In a robot's head, both eyes tilt together on this carrier, which also holds the servo that pans them. The datum is the midpoint between the eyes: x sideways, y backwards, z up.

- It tilts ±20° on a 3 mm axle along x. The axle sits in a fixed post, 6 mm wide. Eyelid hubs begin at x ±8.6.
- Eyes of 28 mm diameter at x ±34. Each hangs on a stalk 3 mm thick, with its top at z 1.5 and M2 threads at x ±26 and ±34, y 26.9.
- Head plates begin at y 34, with inner faces at x ±24. From y 45 back, the eyelids' servos reach in from both plates to x ±11.
- Pan servo: case 12 × 23 mm, centred at y 41.5, with its ears, 2.5 mm thick, seated at z 5.1 and holes 28 mm apart for tapping screws 2.2 × 9.5.
- The tilt link acts at y 12, z −21, outside the left eye's stalk at x 41, with up to 19.5 N if its servo stalls.
- 100 a year.

The carrier has to reach round two eyes and between two plates. A cross beam at y 24 to 29.8 runs behind the eyes and 4 mm ahead of the head plates. From its middle a tongue, 18 mm wide, passes back between the plates and holds the pan servo in a window.

The beam is only 3.6 mm thick, which is too little for the servo's tapping screws. Under them the resin is 7.5 mm deep, so 7 mm of each screw holds.

Two lugs, 5 mm wide, straddle the post with 0.3 mm on each side, and run on the axle in 3.2 mm holes. On the left an arm drops to the link's pin, 24 mm from the axle. A boss there lengthens the thread for the pivot screw.

Printing in resin makes beam, lugs and arm one piece, so no joint between these three can work loose.

The part in FreeCAD (millimetres):

```python
"""Eye carrier. Tilts on the axle of the eyes, with the pan servo on its back."""

import FreeCAD as App
import Part
from FreeCAD import Vector

THICK = 3.04
CLEAR = {2: 2.4, 2.5: 2.9, 3: 3.4, 4: 4.5, 5: 5.5, 8: 9}
PILOT = {2: 1.6, 2.2: 1.7, 2.9: 2.3}
MICRO, MICRO_NOSE, MICRO_EARS, MICRO_HOLES = (12, 23, 22.5), 6, (16, 2.5, 32.5), 28  # ears: height, thickness, span
MICRO_HORN = (12, 14)
EYE_X = 34
EYE_Y = -56
EYE_Z = 1643
AXLE_D = 3
HEAD_GAP = 48
HEAD_FACE = HEAD_GAP / 2 + THICK
HORN_X = HEAD_FACE + MICRO_HORN[1]
TILT_PIN = (-44, 1622)
POST_HALF, LUG_T, BEAM, STALK_W, STALK_SCREWS, PAN_Y, EYE_LEVER = 3, 5, (24, 29.8), 7, (0, 8), 36, (-6.4, 4.2)
CARRIER_TOP = EYE_LEVER[0] + MICRO_HORN[1] - MICRO_EARS[1]
PIVOT_THREAD = 4
SERVO_BOSS = 7.5  # resin round the screws of a face servo
SIDES = (1, -1)


def rod(d, a, b):
    a, b = Vector(*a), Vector(*b)
    return Part.makeCylinder(d / 2, (b - a).Length, a, b - a)


def both(half):
    """A symmetric outline from its half at +x."""
    return [*half, *((-x, z) for x, z in reversed(half) if x)]


def prism(points, along):
    """A closed outline of 3D points, extruded."""
    return Part.Face(Part.makePolygon([*points, points[0]])).extrude(along)


MICRO_SCREWS = [(0, MICRO[1] / 2 - MICRO_NOSE + s * MICRO_HOLES / 2) for s in SIDES]
SERVO_WINDOW = (MICRO[0] + 0.4, MICRO[1] + 0.4)

middle, edge = PAN_Y + MICRO[1] / 2 - MICRO_NOSE, EYE_X + STALK_W / 2 + 0.3
pin = (TILT_PIN[0] - EYE_Y, TILT_PIN[1] - EYE_Z)

# beam and servo plate, with the bosses of the servo screws below
outline = both([(HORN_X, BEAM[0]), (HORN_X, BEAM[1]), (MICRO[0] / 2 + 3, BEAM[1]), (MICRO[0] / 2 + 3, middle + 17.5)])
plate = prism([Vector(x, y, THICK / 2) for x, y in outline], Vector(0, 0, CARRIER_TOP - THICK / 2))
bottom = CARRIER_TOP - SERVO_BOSS
boss = Part.makeBox(8, 35, THICK / 2 - bottom, Vector(-4, middle - 35 / 2, bottom))
low, high = bottom - 1, CARRIER_TOP + 1
cuts = [Part.makeBox(*SERVO_WINDOW, high - low, Vector(-SERVO_WINDOW[0] / 2, middle - SERVO_WINDOW[1] / 2, low))]
for _, along in MICRO_SCREWS:
    cuts.append(rod(PILOT[2.2], (0, PAN_Y + along, low), (0, PAN_Y + along, high)))
for x in STALK_SCREWS:
    for s in SIDES:
        cuts.append(rod(CLEAR[2], (s * (EYE_X - x), sum(BEAM) / 2, low), (s * (EYE_X - x), sum(BEAM) / 2, high)))
carrier = plate.fuse(boss).removeSplitter().cut(cuts)

# lugs on the axle
lugs = []
for s in SIDES:
    start, end = s * (POST_HALF + 0.3), s * (POST_HALF + 0.3 + LUG_T)
    points = [(0, -2), (BEAM[0] + 1, THICK / 2), (BEAM[0] + 1, CARRIER_TOP), (0, 4)]
    lug = prism([Vector(start, y, z) for y, z in points], Vector(s * LUG_T, 0, 0))
    lug = lug.fuse(rod(8, (start, 0, 0), (end, 0, 0)))
    lugs.append(lug.cut(rod(AXLE_D + 0.2, (0, 0, 0), (end + s, 0, 0))))

# arm down to the tilt pin
points = [(BEAM[0], CARRIER_TOP), (BEAM[0], -12), (pin[0] - 2, pin[1] + 2), (pin[0] + 2, pin[1] - 2), (BEAM[1], -14), (BEAM[1], CARRIER_TOP)]
arm = prism([Vector(edge, y, z) for y, z in points], Vector(HORN_X - edge, 0, 0))
arm = arm.fuse(rod(6, (edge, *pin), (HORN_X, *pin)))
arm = arm.fuse(rod(5.4, (HORN_X - PIVOT_THREAD - 0.5, *pin), (edge, *pin)))
arm = arm.cut(rod(PILOT[2], (0, *pin), (HORN_X + 1, *pin)))

result = carrier.multiFuse([*lugs, arm]).removeSplitter()
Part.show(result)
```
